A gripper hangs from a hollow wrist reducer. One 8 mm air hose and two 5 mm leads go down through the middle, and this part protects them. Heights are from the reducer's output face.

- Bottom: a bore of 34.1 mm in the spindle under the reducer, from -10 to 0 mm. The part is glued in there and turns with the gripper.
- Reducer and pulley: a 36 mm bore from 0 to 85.5 mm, most of it spinning at up to 2,930 rpm. Screw heads stand on the pulley up to 89.5 mm.
- Top: the rotor of a rotary union, 46 mm across, drops over the part's end. Its socket is 34.1 mm in diameter and 12 mm deep, with one M5 set screw. The part must drive this rotor round.
- Load: only the union's friction.
- Yearly number: 120.

Hose and leads would wear through on a shaft that spins at 2,930 rpm, so a tube that turns with the gripper stands between them. Drawn 6061 tube, 36 mm with a 5 mm wall, comes close to the form. As drawn, its outside can be 0.1 mm or more off, too much for the sockets. So on the lathe it is cut, faced, turned to 34 mm and chamfered, and the bore's edges are rounded.

The outside is 34 mm: 0.1 mm of play in both 34.1 mm sockets, which suits the glue below, and 1 mm clear of the spinning bore all round if it stands straight. The chamfers leave about 9 mm of the lower socket to guide it, so the play would let it lean by 0.1 x 90 / 9 = 1 mm at the pulley's top, and rub. It is therefore held in line with the spindle until the glue has set. The 26 mm bore holds the hose with a lead on either side of it. The 4 mm wall that is left takes the point of the set screw without denting in.

Length is set by the screw heads on the pulley. At 114 mm, starting from -10 mm, the tube ends at 104 mm. The union's rotor then reaches down to 92 mm and passes 2.5 mm over the heads.

Chamfers of 0.5 mm on the outside lead the ends into their sockets. Hose and leads come out over the bore's lower edge and would chafe on it if it were sharp, so it has a 1 mm round. The upper edge has the same, so the tube can be glued in with either end down.

The model, in CadQuery:

```python
"""Cable liner."""

import cadquery as cq

LEAD_IN = 0.5
LINER_D = 34
LINER_BORE = 26
LINER_L = 114
BORE_ROUND = 1  # at both ends, so that either may go down


def turned(*profile):
    """A body of revolution about z, from corners given as (diameter, z)."""
    return (
        cq.Workplane("XZ")
        .polyline([(diameter / 2, z) for diameter, z in profile])
        .close()
        .revolve(360, (0, 0, 0), (0, 1, 0))
    )


def shaft_profile(diameter, length):
    return [(diameter - 2 * LEAD_IN, 0), (diameter, LEAD_IN), (diameter, length - LEAD_IN), (diameter - 2 * LEAD_IN, length)]


LINER = shaft_profile(LINER_D, LINER_L)


def make_cable_liner():
    """Turns the rotary union, and keeps the hose and the leads off the reducer's spinning input shaft.
    The origin is the middle of its lower end, 10 mm below the reducer's output face."""
    return (
        turned((LINER_BORE, 0), *LINER, (LINER_BORE, LINER_L))
        .edges("%CIRCLE")
        .edges(cq.selectors.RadiusNthSelector(0))
        .fillet(BORE_ROUND)  # hose and leads bear on the lower edge
    )


result = make_cable_liner()
```
